- The side wall of one half of a guard round a welding table's gear. It keeps fingers and spatter off the teeth. 150 a year.
- Datum: the table's axis and the plate below the gear; x forward, y away from the operator.
- Gear: 294 mm tip radius, from 18 to 68 mm high.
- The other half meets it at two upright seams, on the outside at (301, 0) and (-413, 71). At the second, the wall faces 165° from x. Each seam has a joining tab that needs 30 mm along the wall.
- The wall starts 3 mm above the plate. A floor fits inside it, and a 2 mm lid lies on top, above a bolt head that reaches 94 mm.
- The half must slide out toward the operator under the table, whose underside is 145 mm high.
- A bracket starts 312 mm in front of the axis.

The wall has to follow the gear from the front seam, then reach a rear seam well outside the gear's circle. One strip of 2 mm DC01 does both: laser-cut, rolled and painted, about 1,080 mm long.

- Round the gear it has 299 mm inside radius, 5 mm clear of the teeth. Its outside, at 301 mm, stays 11 mm behind the bracket.
- It leaves the arc as a straight tangent, about 290 mm long, and turns a corner of 30 mm inside radius.
- The last 50 mm before the rear seam are straight, so the 30 mm tab lies on a flat face.

The strip is 110 mm high and ends 113 mm above the plate. The lid then passes 19 mm over the bolt head and 30 mm under the table, so the half slides out with the table in place.

Both ends stop 0.25 mm short of the seam, so the tabs meet first.

CAD program (OpenSCAD, mm):

```openscad
// Near gear guard. A rolled band. z = 0 is its lower edge, 3 mm above the plate.

$fn = 360;

TABLE_D = 1000;
MODULE = 6;
GEAR_TEETH = 96;
TURN_TEETH = 25;
TURN_CENTRES = MODULE * (GEAR_TEETH + TURN_TEETH) / 2;
TURN_Y = 242;
TURN_X = -sqrt(pow(TURN_CENTRES, 2) - pow(TURN_Y, 2));
FLANGE_D = 250;
HUB_R = FLANGE_D / 2 + 5;
HUB_FLARE = 10;
GUARD_R = 299;
GUARD_NOSE_R = 93;
GUARD_T = 2;
GUARD_H = 110;
LID_BORE = 2 * (HUB_R + HUB_FLARE);
SEAM_PLAY = 0.5;
SEAM_BACK = 50;
SEAM_LEAD = 20;
GUARD_ARCS = [[[0, 0], GUARD_R], [[TURN_X, TURN_Y], GUARD_NOSE_R], [[-395, 15], 30]];  // middle and radius: round the gear, round its pinion in the other half, and the rear corner
eps = 0.01;

// The angle that the guard's straight side from arc a to arc b faces.
function guard_side(a, b) =
    let (step = b[0] - a[0])
    atan2(step[1], step[0]) - acos((a[1] - b[1]) / norm(step));

// A point on the rear seam, lead outward from the guard's skin.
function rear_seam(lead) =
    let (
        angle = guard_side(GUARD_ARCS[1], GUARD_ARCS[2]),
        out = GUARD_ARCS[2][1] + GUARD_T + lead
    )
    GUARD_ARCS[2][0] + [
        out * cos(angle) + SEAM_BACK * sin(angle),
        out * sin(angle) - SEAM_BACK * cos(angle)
    ];

// What lies round the table gear and its pinion.
module guard_plan(wall) {
    hull()
        for (arc = GUARD_ARCS)
            translate(arc[0])
                circle(r = arc[1] + wall);
}

// Covers the near (-1) or the far half (1); each is drawn off along y with the table in place.
module guard_half(side) {
    offset(delta = -SEAM_PLAY / 2)
        polygon([
            [TABLE_D / 2, 0],
            [-LID_BORE / 2 - SEAM_LEAD, 0],
            rear_seam(-SEAM_LEAD),
            rear_seam(SEAM_LEAD),
            [-TABLE_D / 2, side * TABLE_D],
            [TABLE_D / 2, side * TABLE_D]
        ]);
}

side = -1;

intersection() {
    difference() {
        linear_extrude(GUARD_H)
            guard_plan(GUARD_T);
        translate([0, 0, -eps])
            linear_extrude(GUARD_H + 2 * eps)
                guard_plan(0);
    }
    translate([0, 0, -eps])
        linear_extrude(GUARD_H + 2 * eps)
            guard_half(side);
}
```
